Base of a robot vacuum cleaner; 30,000 a year. Millimetres from the body's centre on the floor, front toward -y.

- Top shell: skirt 127 inside radius, edge at z 10.3; six 2.6 x 8 screws from below, radius 118, at 25°, 80° and 138° either side of the front, joint at z 35.
- Drive unit: seat z 32, swivel (0, -88), wheels sweep 58 across; screws (±38.5, -98), (-29, -60.5). Its motor trough hangs down to z 27.9, from x 14.1 to 42.9 and y -66.4 to -42.6.
- Brush bushes, 6.2 x 5: (±81.5, -38), at z 15.5 and 42.3.
- Rear wheels, 26 x 14, on 3 x 26 pins: (±70, 65), z 13.
- Fan: seat z 26.5, screws (-36, 45), (38, 45), (±29.5, 113). It blows down behind y 108.5, 42 wide, and out through a grille in the shell's rear.
- Suction mouth 60 x 6 at (0, 4), screws (0, 30), (±24, 30); rubber scraper 64 wide at y 11.5; bin stands at z 10.9.
- Battery 102 x 29.2 x 14.7 at (0, 91), changed from below; its connector is 18.7 x 3.9 x 7.1.
- Circuit board z 13, around (-103, 20), screws (-105, -4.5), (-107, 42). Mop arms (±22, 47).
- Ground clearance 4 or more; 50 N per wheel.

So many seats at different heights in one piece call for a moulding. I choose ABS, and arrange everything to draw straight up or down, without slides.

The floor is 3 mm thick, with its underside 5 mm up. A round well of 32.5 mm radius gives the swinging wheels over 3 mm all round. The drive unit's screw bosses stand beside it, each tied to the well by a rib, because they carry the front wheels' load.

Each brush gets a tower, 9.8 mm across at its tip, with four ribs at its foot. The bushes press into both ends, 27 mm apart, so the shaft can't tilt much. The shell's bosses are hollow from below up to z 33.4, which lets a short screw reach the joint.

Each rear pin snaps up between lips 2.4 mm apart. Windows over the lips let the mould's core form them. The battery bay opens downward, with a niche above it for the connector.

The model, in CadQuery:

```python
"""Chassis."""

from math import atan2, cos, degrees, radians, sin, tan
import cadquery as cq

ORIGIN = [(0, 0)]


def polar(r, angle):
    """A place at that angle from the front (-y) toward +x."""
    return r * sin(radians(angle)), -r * cos(radians(angle))


def pair(*spots):
    """Each place, and its twin on the other side."""
    return [(side * x, y) for x, y in spots for side in (1, -1)]


def around(centre, spots):
    return [(centre[0] + x, centre[1] + y) for x, y in spots]


DRAFT, FINE_DRAFT, LEAD, PILOT_LAND = 1, 0.6, 0.3, 2
WALL, THIN = 2, 1.6
GRIP = 0.08
BARB_L = 2.4
RAMP = 0.8
BIG_PILOT = 2.05
BIG_CLEAR = 2.9
BIG_BOSS = 5.8
SMALL_PILOT = 1.75
SMALL_BOSS = 5
BODY_R = 130
UNDER, FLOOR, SEAM = 5, 8, 10
SKIRT = 3
BRUSH = (81.5, -38)
SHELL_SCREWS, SHELL_JOINT = pair(*(polar(118, a) for a in (25, 80, 138))), 35
GUSSET_ANGLES = (14, 38, 52, 66, 94, 108, 122, 152)
FLOOR_RIB, FLOOR_RIB_ANGLES = (74, 121), (4, 18, 32)
TURRET, WELL_R, WELL_TOP = (0, -88), 32.5, 32
IDLER_R = 13
SHAFT_D = 3
IDLER_BOSS = (-0.7, 13.3)
IDLER, IDLER_PIN_L, PIN_SLOT, PIN_ARM_ROOT = (70, 65), 26, SHAFT_D + 0.3, 6.4
LIP_WINDOWS = pair(*around(IDLER, pair((IDLER_PIN_L / 2 - 1.2, 0))))
MODULE = 0.5
WORM_WHEEL_Z = 24
TAKE_OFF_M, TAKE_OFF_Z = 0.75, 16
TAKE_OFF = (TAKE_OFF_M * TAKE_OFF_Z / 2, 25)
WORM_R = 2.5
WORM_Z = 37
WORM_Y = TAKE_OFF[1] + MODULE * WORM_WHEEL_Z / 2 + WORM_R
MOTOR_X = 16
MOTOR_L = 25
MOTOR_D = 20
MOTOR_H = 15
CRADLE = (MOTOR_X - 0.1, MOTOR_X + MOTOR_L + 0.1, WORM_Y - MOTOR_D / 2 - 0.1, WORM_Y + MOTOR_D / 2 + 0.1)
CRADLE_Z = WORM_Z - MOTOR_H / 2
BASE_SCREWS = [(38.5, -10), (-38.5, -10), (-29, 27.5)]
BRUSH_WELL_R, BRUSH_WELL_TOP, TOWER_D, TOWER_TOP = 21, 15.5, 9.8, 42.3
BUSH_D = 6.2
BUSH_L = 6
BUSH_FLANGE = 1
MOUTH_Y = 4
MOUTH_W = 60
MOUTH_L = 6
FLANGE_TOP = FLOOR + 1.5
FOAM_FITTED = 1.4
MOUTH_SCREWS, MOUTH_BOSS_TOP = [(0, 30), *pair((24, 30))], 14
LIP_Y, LIP_W, LIP, LIP_HEAD = 11.5, 64, 1.4, 1.2
BIN_LOW = FLANGE_TOP + FOAM_FITTED
FAN = (0, 58)
FAN_LOW = 26.5
FAN_SCREWS = [(-36, -13), (38, -13), *pair((29.5, 55))]
DUCT_X = 22
DUCT_END_R = BODY_R - SKIRT - 0.9
FLUE_Y = 108.5
BATTERY_Y, BAY, BAY_TOP, DOOR = 91, (-56.5, 52, 76, 106), 23, 1.8
DOOR_SCREW, DOOR_SLIDE, TONGUE_W = (58.5, BATTERY_Y), 3, 12
LEAD_SOCKET = (-44.5, 87)
LEAD_SOCKET_SIZE = (3.9, 7.1, 18.7)
LEAD_NICHE, NICHE_TOP, LEAD_HOLE, LEAD_HOLE_D = (BAY[0] + 0.4, -19.5, 82.5, 99.5), 32, (-49, 95), 7.5
JAWS, JAW_W, JAW_BARB = (LEAD_SOCKET[0] + LEAD_SOCKET_SIZE[2] / 2, LEAD_SOCKET[1]), 5, 0.4
BOARD = (-103, 0)
BOARD_Z = 13
BOARD_SCREWS, BOARD_RESTS = [(-2, -4.5), (-4, 42)], [(18, 45.5), (-17, 7), (18, 8)]
WIRE_D = 1.4
WIRE_CLIPS = pair((36, -47))
CLOTH_Y = 47
FINGER_DISHES = [(side * 52, side * 72, 26, 44) for side in (1, -1)]
CLOTH_HOOK_W = 8
SLEEVE_X = 21.5
SLEEVE_TOP = 16


def placed(one, at):
    """A copy of the body at each place."""
    return cq.Workplane("XY").pushPoints(at).eachpoint(lambda place: one.val().moved(place))


def turned(profile, at=ORIGIN):
    """Revolves (r, z) corners about an upright axis at each place."""
    one = cq.Workplane("XZ").polyline(profile).close().revolve(360, (0, 0, 0), (0, 1, 0))
    return placed(one, at)


def lean(length, draft=DRAFT):
    return abs(length) * tan(radians(draft))


def boss(at, d, root, tip, lead=0):
    """A round post, or a drafted pocket, d across at its tip."""
    way = 1 if tip > root else -1
    end = [(d / 2, tip - way * lead), (d / 2 - lead, tip)] if lead else [(d / 2, tip)]
    return turned([(0, root), (d / 2 + lean(tip - root, FINE_DRAFT), root), *end, (0, tip)], at)


def hole(at, d, mouth, end, land=None):
    """A cored hole with a lead-in at its mouth. With land, it is d across for that depth only, and has draft beyond."""
    way = 1 if end > mouth else -1
    near = [(d / 2 + LEAD, mouth), (d / 2, mouth + way * LEAD)]
    far = [(d / 2, end)]
    if land:
        far = [(d / 2, mouth + way * land), (d / 2 - lean(abs(end - mouth) - land, FINE_DRAFT), end)]
    return turned([(0, mouth), *near, *far, (0, end)], at)


def pad(sketch, root, tip, draft=DRAFT, at=ORIGIN):
    """Extrudes an outline from the height root to the height tip, narrowing by its draft."""
    one = cq.Workplane("XY").placeSketch(sketch).extrude(abs(tip - root), taper=draft)
    if tip < root:
        one = one.mirror("XY")
    return placed(one, [(x, y, root) for x, y in at])


def oblong(x0, x1, y0, y1, r=0, grow=0):
    outline = (
        cq.Sketch()
        .push([((x0 + x1) / 2, (y0 + y1) / 2)])
        .rect(abs(x1 - x0) + 2 * grow, abs(y1 - y0) + 2 * grow)
        .reset()
    )
    return outline.vertices().fillet(r).reset() if r else outline


def block(w, l, root, tip, at=ORIGIN, r=0, draft=DRAFT):
    return pad(oblong(-w / 2, w / 2, -l / 2, l / 2, r), root, tip, draft, at)


def prism(corners, plane, width, origin=(0, 0, 0)):
    """Extrudes a polygon evenly to both sides of its plane."""
    return cq.Workplane(plane, origin=origin).polyline(corners).close().extrude(width / 2, both=True)


def ribs(r0, r1, thick, root, tip, angles, at=ORIGIN):
    """Radial ribs about each place."""
    one = pad(oblong(r0, r1, -thick / 2, thick / 2), root, tip, FINE_DRAFT)
    return placed(one, [cq.Location((x, y, 0), (0, 0, 1), a) for x, y in at for a in angles])


def hook(x, thick, width, root, catch, barb, ramp=RAMP):
    """A snap arm that hangs from the height root, with its face at x. Its barb points inward and meets the ledge at the height catch."""
    arm = block(thick, width, root, catch - BARB_L, [(x + thick / 2, 0)], draft=FINE_DRAFT)
    corners = [(-0.5, -0.5 * ramp), (barb, barb * ramp), (barb, barb * ramp + 0.3), (-0.5, BARB_L)]
    return arm.union(prism([(x - u, catch - v) for u, v in corners], "XZ", width - 1))


def wheel_pocket(grow, root):
    """The room of an idler, larger all round by grow."""
    return (
        block(IDLER_BOSS[1] - IDLER_BOSS[0] + 1 + 2 * grow, 2 * (IDLER_R + 2 + grow), root, 2 * IDLER_R + 1.5 + grow)
        .faces(">Z").edges("|X").fillet(IDLER_R - 1 + grow)
    )


lip, wells, idlers = BODY_R - SKIRT - 0.2, pair(BRUSH), pair(IDLER)
base_screws, fan_screws = around(TURRET, BASE_SCREWS), around(FAN, FAN_SCREWS)
tower_middle = (BRUSH_WELL_TOP + TOWER_TOP) / 2

chassis = (
    turned([(0, UNDER), (BODY_R - 0.1, UNDER), (BODY_R, SEAM), (lip, SEAM), (lip - 0.1, SEAM + 3.4), (lip - 0.6, SEAM + 4),
            (lip - 1.7, SEAM + 4), (lip - 1.8, FLOOR), (0, FLOOR)])
    .faces("<Z").edges("%CIRCLE").fillet(4)
)

# All that stands on the floor
flue = (  # open toward the grille
    pad(oblong(-DUCT_X, DUCT_X, FLUE_Y, BODY_R + 5, 3, WALL + 0.3), FLOOR, FAN_LOW)
    .cut(pad(oblong(-DUCT_X, DUCT_X, FLUE_Y, BODY_R + 10, 1), FAN_LOW, FLOOR))
    .intersect(boss(ORIGIN, 2 * DUCT_END_R - 0.6, FLOOR, FAN_LOW))
)
chassis = (
    chassis
    .union(ribs(lip - 7, lip - 1, 1.4, FLOOR - 1, SEAM + 2.5, [side * a - 90 for a in GUSSET_ANGLES for side in (1, -1)]))
    .union(boss(SHELL_SCREWS, BIG_BOSS + 3.4, FLOOR, SHELL_JOINT + 1.2))
    .union(boss([TURRET], 2 * (WELL_R + WALL), FLOOR, WELL_TOP))
    .union(boss(base_screws, BIG_BOSS, FLOOR, WELL_TOP))
    .union(ribs(WELL_R + 1, WELL_R + 5.5, 1.4, FLOOR, WELL_TOP - 2, [degrees(atan2(y, x)) for x, y in BASE_SCREWS], [TURRET]))
    .union(boss(wells, 2 * (BRUSH_WELL_R + WALL), FLOOR, BRUSH_WELL_TOP + WALL))
    .union(boss(wells, TOWER_D, BRUSH_WELL_TOP, TOWER_TOP))
    .union(ribs(4, 10, 1.4, BRUSH_WELL_TOP + 1, BRUSH_WELL_TOP + 9, (45, 135, 225, 315), wells))
    .union(placed(wheel_pocket(WALL, UNDER + 1), idlers))
    .union(block(IDLER_PIN_L + 4.5, SHAFT_D + 3.4, FLOOR, IDLER_R + SHAFT_D / 2 + WALL, idlers))
    .union(pad(oblong(*BAY, 4, WALL + 0.1), FLOOR, BAY_TOP + WALL))
    .union(pad(oblong(BAY[1], DOOR_SCREW[0] + 9, BATTERY_Y - 7.5, BATTERY_Y + 7.5, 2), FLOOR, UNDER + DOOR + WALL))
    .union(boss([DOOR_SCREW], BIG_BOSS + 0.6, FLOOR, 16))
    .union(flue)
    .union(boss(fan_screws, BIG_BOSS, FLOOR, FAN_LOW))
    .union(boss(MOUTH_SCREWS, BIG_BOSS, FLOOR, MOUTH_BOSS_TOP, lead=LEAD))
    .union(block(2, 22, FLOOR, BIN_LOW, [(0, -22), *pair((22, -22), (44, -18), (56, 8))]))  # the bin stands on these
    .union(ribs(FLOOR_RIB[0], FLOOR_RIB[1], 1.8, FLOOR, SEAM + 2.5, FLOOR_RIB_ANGLES))
    .union(boss(around(BOARD, BOARD_SCREWS), SMALL_BOSS, FLOOR, BOARD_Z))
    .union(boss(around(BOARD, BOARD_RESTS), 2.4, FLOOR, BOARD_Z))
    .union(block(4, 1.5, FLOOR, FLOOR + 7, [(x, y + side * (WIRE_D + 0.75)) for x, y in WIRE_CLIPS for side in (1, -1)]))
    .union(block(3 + 2 * THIN, CLOTH_HOOK_W + 1 + 2 * THIN, FLOOR, SLEEVE_TOP, pair((SLEEVE_X, CLOTH_Y))))
)
for dish in FINGER_DISHES:
    chassis = chassis.union(pad(oblong(*dish, 7, WALL), FLOOR, SEAM + WALL))
chassis = chassis.union(pad(oblong(*LEAD_NICHE, 5, THIN + 0.1), BAY_TOP + WALL, NICHE_TOP + THIN))

# Wells and pockets, open underneath, and a notch from above for the drive unit's motor trough
chassis = (
    chassis
    .cut(boss([TURRET], 2 * WELL_R, UNDER, WELL_TOP))
    .cut(pad(oblong(*CRADLE, grow=THIN + 0.6), WELL_TOP + 1, CRADLE_Z - THIN - 0.4, at=[TURRET]))
    .cut(boss(wells, 2 * BRUSH_WELL_R, UNDER, BRUSH_WELL_TOP))
)
for end in (BRUSH_WELL_TOP, TOWER_TOP):
    chassis = chassis.cut(hole(wells, BUSH_D - GRIP, end, tower_middle, land=BUSH_L - BUSH_FLANGE))
chassis = (
    chassis
    .cut(boss(SHELL_SCREWS, BIG_BOSS - 0.2, UNDER, SHELL_JOINT - THIN))
    .cut(hole(SHELL_SCREWS, BIG_BOSS + 0.3, SHELL_JOINT + 1.2, SHELL_JOINT))
    .cut(hole(SHELL_SCREWS, BIG_CLEAR, SHELL_JOINT - THIN, SHELL_JOINT))
    .cut(placed(wheel_pocket(0, UNDER), idlers))
)

# Each end of an idler pin snaps between two arms
chassis = (
    chassis
    .cut(block(IDLER_PIN_L + 0.6, PIN_SLOT, UNDER, IDLER_R + SHAFT_D / 2, idlers, draft=FINE_DRAFT))
    .cut(block(3.6, 8, IDLER_R + 5, PIN_ARM_ROOT, LIP_WINDOWS, draft=FINE_DRAFT))
)
for x, y in LIP_WINDOWS:
    for side in (1, -1):
        barb = [(y + side * u, IDLER_R + v) for u, v in ((2, -4), (2, -1), (1.2, -1), (1.2, -1.5))]
        chassis = (
            chassis
            .union(block(2.2, 1.1, PIN_ARM_ROOT, IDLER_R - 1, [(x, y + side * (PIN_SLOT + 1.1) / 2)], draft=FINE_DRAFT))
            .union(prism(barb, "YZ", 1.8, origin=(x, 0, 0)))
        )

# Battery bay
chassis = (
    chassis
    .cut(pad(oblong(*BAY, 2), UNDER, BAY_TOP))
    .cut(pad(oblong(BAY[0] - 1.2, BAY[1] + 1.2 + DOOR_SLIDE, BAY[2] - 1.2, BAY[3] + 1.2, 3), UNDER, UNDER + DOOR))
    .cut(pad(oblong(BAY[1], DOOR_SCREW[0] + 4.7 + DOOR_SLIDE, BATTERY_Y - 5.2, BATTERY_Y + 5.2, 3), UNDER, UNDER + DOOR))
    .cut(pad(oblong(BAY[0] - 2.6, BAY[0] + 1, BATTERY_Y - TONGUE_W / 2 - 0.4, BATTERY_Y + TONGUE_W / 2 + 0.4), UNDER, FLOOR + WALL))
)

# Over the pack, a niche with two jaws keeps its connector, which comes out on its leads
jaw = hook(LEAD_SOCKET_SIZE[0] / 2, 1.1, JAW_W, NICHE_TOP, NICHE_TOP - LEAD_SOCKET_SIZE[1], barb=JAW_BARB)
chassis = (
    chassis
    .cut(pad(oblong(*LEAD_NICHE, 3.4), BAY_TOP, NICHE_TOP))
    .cut(hole([LEAD_HOLE], LEAD_HOLE_D, NICHE_TOP, NICHE_TOP + THIN))
    .union(placed(jaw, [cq.Location((*JAWS, 0), (0, 0, 1), a) for a in (90, -90)]))
    .cut(block(JAW_W, LEAD_SOCKET_SIZE[0] + 0.06, NICHE_TOP + THIN, NICHE_TOP, [JAWS]))
    .union(block(5.6, 1.4, BAY_TOP + 1, FLOOR + 3, [(BAY[0] + 2.4, BATTERY_Y + side * 12.5) for side in (1, -1)]))
    .cut(hole([DOOR_SCREW], 2.3, UNDER + DOOR, 16))
)

# Suction mouth, scraper, the mop's guides and finger room over its tabs
chassis = (
    chassis
    .cut(block(MOUTH_W + 3.5, MOUTH_L + 3.5, FLOOR, UNDER, [(0, MOUTH_Y)], 3.7))
    .cut(block(LIP_W + 0.4, LIP + 0.4, FLOOR, UNDER, [(0, LIP_Y)]))
    .cut(block(LIP_W + 0.6, 6.4, FLOOR, FLOOR - LIP_HEAD + 0.15, [(0, LIP_Y + 2.2)]))
    .cut(block(3.3, CLOTH_HOOK_W + 0.7, UNDER, SLEEVE_TOP, pair((SLEEVE_X, CLOTH_Y))))
)
for dish in FINGER_DISHES:
    chassis = chassis.cut(pad(oblong(*dish, 5), UNDER, SEAM))
chassis = (
    chassis
    .cut(hole(base_screws, BIG_PILOT, WELL_TOP, FLOOR + 1.5, land=PILOT_LAND))
    .cut(hole(fan_screws, BIG_PILOT, FAN_LOW, FLOOR, land=PILOT_LAND))
    .cut(hole(MOUTH_SCREWS, BIG_PILOT, MOUTH_BOSS_TOP, UNDER + 1.8))
    .cut(hole(around(BOARD, BOARD_SCREWS), SMALL_PILOT, BOARD_Z, UNDER + WALL))
)

result = chassis
```
